Users of a robot arm want a flat surface on top of the elbow that they can drill for hose holders. Datum: the elbow axis; x forward, y toward the lower arm, z up.

- It stands on a machined pad at z = 438 mm, x 226 to 288, y 142 to 270, which is 22 mm thick and may be tapped.
- The surface lies at z = 520, level with a second one on the lower arm that starts at y = 482. It should come within 15 mm of that one, and offer at least 260 x 180 mm in one piece.
- From y = 480 on, everything turns against it.
- Behind x = 195 a motor lies beneath, its top at z = 431; its plug needs the space below y = 130.
- Load: 10 kg of hoses anywhere on it, shaken at up to 5 g.
- Weld spatter; 600 a year.

The pad is small and far forward, so most of the surface hangs out behind it, 289 mm over the motor. A shallow box, open below, is stiff enough for that: 82 mm high with 8 mm walls and top. The user drills and taps the 8 mm top, or takes the bracket off to fit nuts.

In plan it is an L. The main part is 351 x 206 mm at its foot, and an arm 116 mm wide runs out to y = 474, 6 mm short of what turns beside it.

Four M10 screws go down through the full height, and two solid bars inside the box take their clamping. Hoses at the rear end pull with 10 × 9.81 × 5 × 0.289 = 142 N m, about 3 kN on the front screws, far below their preload. The heads are sunk 10 mm to keep the surface flat.

Sand casting in A356 gives the box in one piece, with 1.5° of draft on its walls and on the two bars. Straight bars would stand 74 mm high with only 17 mm of sand between them, which would tear when the pattern is drawn. So they taper from 26 mm wide under the top to 22 mm at the foot, where the sand between them is 21 mm wide. Only the foot is faced.

The part in CadQuery (millimetres):

```python
"""Elbow bracket."""

import math
import cadquery as cq

DRAFT = 1.5
CLEARANCE = {3: 3.4, 4: 4.5, 5: 5.5, 6: 6.6, 8: 9, 10: 11, 12: 13.5, 16: 17.5, 20: 22}
COUNTERBORE = {5: 10, 6: 11, 8: 15, 10: 18, 12: 20, 16: 31, 20: 40}
BRACKET_LOW, BRACKET_HIGH, BRACKET_FRONT, BRACKET_WALL = 438, 520, 288, 8
ELBOW_BRACKET = [(-63, 142), (BRACKET_FRONT - 45, 142), (BRACKET_FRONT, 187), (BRACKET_FRONT, 474), (172, 474), (172, 348), (-63, 348)]
ELBOW_BRACKET_BOLTS = [(x, y) for x in (243, 270) for y in (215, 258)]

# the inner corners, one wall thickness inside the outline
BEVEL_SHIFT = BRACKET_WALL * math.tan(math.radians(22.5))
ELBOW_BRACKET_ROOM = [
    (-63 + BRACKET_WALL, 142 + BRACKET_WALL),
    (BRACKET_FRONT - 45 - BEVEL_SHIFT, 142 + BRACKET_WALL),
    (BRACKET_FRONT - BRACKET_WALL, 187 + BEVEL_SHIFT),
    (BRACKET_FRONT - BRACKET_WALL, 474 - BRACKET_WALL),
    (172 + BRACKET_WALL, 474 - BRACKET_WALL),
    (172 + BRACKET_WALL, 348 - BRACKET_WALL),
    (-63 + BRACKET_WALL, 348 - BRACKET_WALL),
]


def outline(points, radius):
    """A face from its corners, all of them rounded."""
    return cq.Sketch().polygon([*points, points[0]]).vertices().fillet(radius)


skin = (
    cq.Workplane("XY", origin=(0, 0, BRACKET_LOW))
    .placeSketch(outline(ELBOW_BRACKET, 6))
    .extrude(BRACKET_HIGH - BRACKET_LOW, taper=DRAFT)
)

room_height = BRACKET_HIGH - BRACKET_WALL - BRACKET_LOW
core = (
    cq.Workplane("XY", origin=(0, 0, BRACKET_LOW))
    .placeSketch(outline(ELBOW_BRACKET_ROOM, 4))
    .extrude(room_height, taper=DRAFT)
)

# narrower at the foot, so that the sand between the bars draws
bar_length = BRACKET_FRONT - ELBOW_BRACKET_BOLTS[0][0]
bars = (
    cq.Workplane(cq.Plane((0, 0, BRACKET_HIGH - BRACKET_WALL), (1, 0, 0), (0, 0, -1)))
    .pushPoints([(x + bar_length / 2, -y) for x, y in ELBOW_BRACKET_BOLTS[:2]])
    .slot2D(bar_length + 2 * 13, 2 * 13)
    .extrude(room_height, taper=DRAFT)
)

# A casting is its skin less its core, machined.
result = (
    skin.cut(core.cut(bars))
    .copyWorkplane(cq.Workplane("XY", origin=(0, 0, BRACKET_HIGH)))
    .pushPoints(ELBOW_BRACKET_BOLTS)
    .cboreHole(CLEARANCE[10], COUNTERBORE[10], 10)
)
```
